- Hollow journal on which one side of a robot's wrist turns. 400 a year.
- Distances run along the wrist's axis from its middle.
- Forearm cheek: bore 66 mm from 46.5 to 53, then a flat seat at 53 in a recess 80.6 across. Four M3 threads on a 74 circle. A cover leaves at least 10 mm above the seat.
- Wrist: bearing 50 × 65 × 7 from 30 to 37, its outer ring pressed in; lip seal for a 50 mm shaft from 37 to 45. The inner ring must be free to find its place along the axis.
- Motor leads with connectors 10 mm thick pass through the middle.
- Load: up to 900 N across the bearing; slow swings of ±120 degrees.
- Goes in from outside after the wrist is in place, and must come out again for service.

Everything is round about one axis, so it is turned from 6061 aluminium, then drilled. The seal's lip would wear bare aluminium, so it is hard anodised.

The journal is 49.98 mm across and reaches in to 30, the far face of the bearing. Its 0.02 mm of play lets it slide in by hand and lets the inner ring float. A pilot of 65.96 mm centres it in the cheek, and a flange 80 mm across and 4 mm thick takes the four screws.

The bore is 42 mm, wide enough for the connectors one after another. That leaves a 4 mm wall. The bearing's middle is 13 mm from the pilot, so 900 N bends it with 11.7 N m, which is about 2 MPa; the cable way sets the size, not strength.

Two M3 threads in the flange, between the screw holes, serve as jacks to push it out.

The part in build123d (millimetres):

```python
"""J5 stub."""

import math
from typing import NamedTuple
from build123d import *

def polar(radius, angle):
    return radius * math.cos(math.radians(angle)), radius * math.sin(math.radians(angle))


def ring(pcd, count, start=0):
    return [polar(pcd / 2, start + 360 * k / count) for k in range(count)]


TOP = Plane.XY
UP = (Align.CENTER, Align.CENTER, Align.MIN)
PITCH = {3: 0.5, 4: 0.7, 5: 0.8, 6: 1, 8: 1.25, 10: 1.5}  # ISO metric coarse
CLEAR = {3: 3.4, 4: 4.5, 5: 5.5, 6: 6.6, 8: 9, 10: 11}  # ISO 273 medium
DRILL_POINT = math.tan(math.radians(20))  # of a 140 degree drill
LEAD = 0.5  # lead-in chamfer
PLAY, WIDE_PLAY = 0.04, 0.1  # comes off every spigot, under and over 80 across


def stand(side, points, height):
    return [side.location * Pos(u, v, height) for u, v in points]


class Holes(NamedTuple):
    """Holes that are "drilled" or "reamed" (through, or blind with the drill's point), or "spot" faces."""
    note: str
    side: Plane
    points: list
    d: float
    top: float
    floor: float
    kind: str = "drilled"
    blind: bool = False

    def waste(self):
        with Locations(*stand(self.side, self.points, self.floor - (not self.blind and self.kind != "spot"))):
            Cylinder(self.d / 2, self.top - self.floor + 1.2, align=UP)
            if self.blind:
                Cone(self.d / 2, 0, self.d / 2 * DRILL_POINT, align=UP, rotation=(180, 0, 0))


class Tapped(NamedTuple):
    """Metric threads; a blind one is drilled three pitches deeper."""
    note: str
    side: Plane
    points: list
    d: int
    top: float
    depth: float
    blind: bool = True
    fine: float = 0

    @property
    def pitch(self):
        return self.fine or PITCH[self.d]

    def waste(self):
        r, core, deep = self.d / 2, (self.d - self.pitch) / 2, self.depth + 3 * self.pitch
        end = [(r, -self.depth), (core, -self.depth), (core, -deep), (0, -deep - core * DRILL_POINT)] if self.blind else [(r, -self.depth - 1), (0, -self.depth - 1)]
        hole = Solid.revolve(Face(Wire.make_polygon([(u, 0, h) for u, h in [(0, 0.2), (r, 0.2), *end]])), 360, Axis.Z)
        add([place * hole for place in stand(self.side, self.points, self.top)])


def machine(features):
    """Cuts the features from the part that is being built."""
    with BuildPart() as chips:
        for feature in features:
            feature.waste()
    add(chips.part, mode=Mode.SUBTRACT)


class Hat(NamedTuple):
    """A hat-type strain wave unit: flange above z = 0, drum below."""
    name: str
    ratio: int
    od: float
    flange: float
    pcd: float
    screw: int
    lid: tuple  # diameter, height above the flange
    pilot: tuple  # diameter, height below it
    drum: float
    depth: float
    drum_pcd: float
    thread: float
    shaft: float
    bore: float
    end: float  # z of the input end
    input_pcd: float
    input_screw: int
    grams: int
    generator: float = 0  # of a unit that is sold without input shaft and lid


HAT_17 = Hat("simple hat unit 17, 80 to 1, 22 N m, without input shaft", 80, 80, 5.5, 74, 3, (0, 0), (66, 5), 62, 21, 52, 7, 25, 12, 15, 18.5, 3, 450, 41)
J5_BEARING = (50, 65, 7)
JOURNAL_PLAY = 0.02  # about g6, over the anodising: the inner rings float along their stubs
J5_SEAL = (50, 65, 8)
FORE_GAP = 46.5
J5_SEAT = 53
WRIST_HALF = FORE_GAP - 1.5


class Turned(NamedTuple):
    """A turned blank from z = start up: outside and inside are steps (diameter, z where the step ends)."""
    start: float
    outside: list
    inside: list
    cuts: list = []
    edge: float = LEAD

    def contour(self, steps, way):
        """Points (r, z) up the outside (way 1) or the inside (way -1), with a chamfer on each outer corner."""
        points, z0 = [], self.start
        for k, (d, z1) in enumerate(steps):
            before, after = (steps[j][0] if 0 <= j < len(steps) else d - 99 * way for j in (k - 1, k + 1))
            low, high = (self.edge * (d > 0 and way * (d - other) > 2.5 * self.edge) for other in (before, after))
            points += [(d / 2 - way * low, z0), (d / 2, z0 + low)] if low else [(d / 2, z0)]
            points += [(d / 2, z1 - high), (d / 2 - way * high, z1)] if high else [(d / 2, z1)]
            z0 = z1
        return points

    def make(self):
        with BuildPart() as part:
            with BuildSketch(Plane.XZ):
                Polygon(*self.contour(self.outside, 1), *self.contour(self.inside, -1)[::-1], align=None)
            revolve(axis=Axis.Z)
            if self.cuts:
                machine(self.cuts)
        return part.part


J5_STUB_FLANGE = 4


def stub(bearing, seal, link, gap, seat, pilot, flange, thick, bore, holes, screw, more=()):
    """A hollow stub; z = 0 is the seat of its flange. Two screws in its jacking threads draw it out."""
    tip = link - seal[2] - bearing[2] - seat
    cuts = [Holes("screws", TOP, holes, CLEAR[screw], thick, 0), Tapped("jacking threads", TOP, ring(2 * math.hypot(*holes[0]), 2, 90), screw, thick, thick, False), *more]
    return Turned(tip, [(bearing[0] - JOURNAL_PLAY, gap - seat), (pilot - (WIDE_PLAY if pilot > 80 else PLAY), 0), (flange, thick)], [(bore, thick)], cuts, 1)


J5_STUB = stub(J5_BEARING, J5_SEAL, WRIST_HALF, FORE_GAP, J5_SEAT, HAT_17.pilot[0], HAT_17.od, J5_STUB_FLANGE, 42, ring(HAT_17.pcd, 4, 45), 3)

result = J5_STUB.make()
```
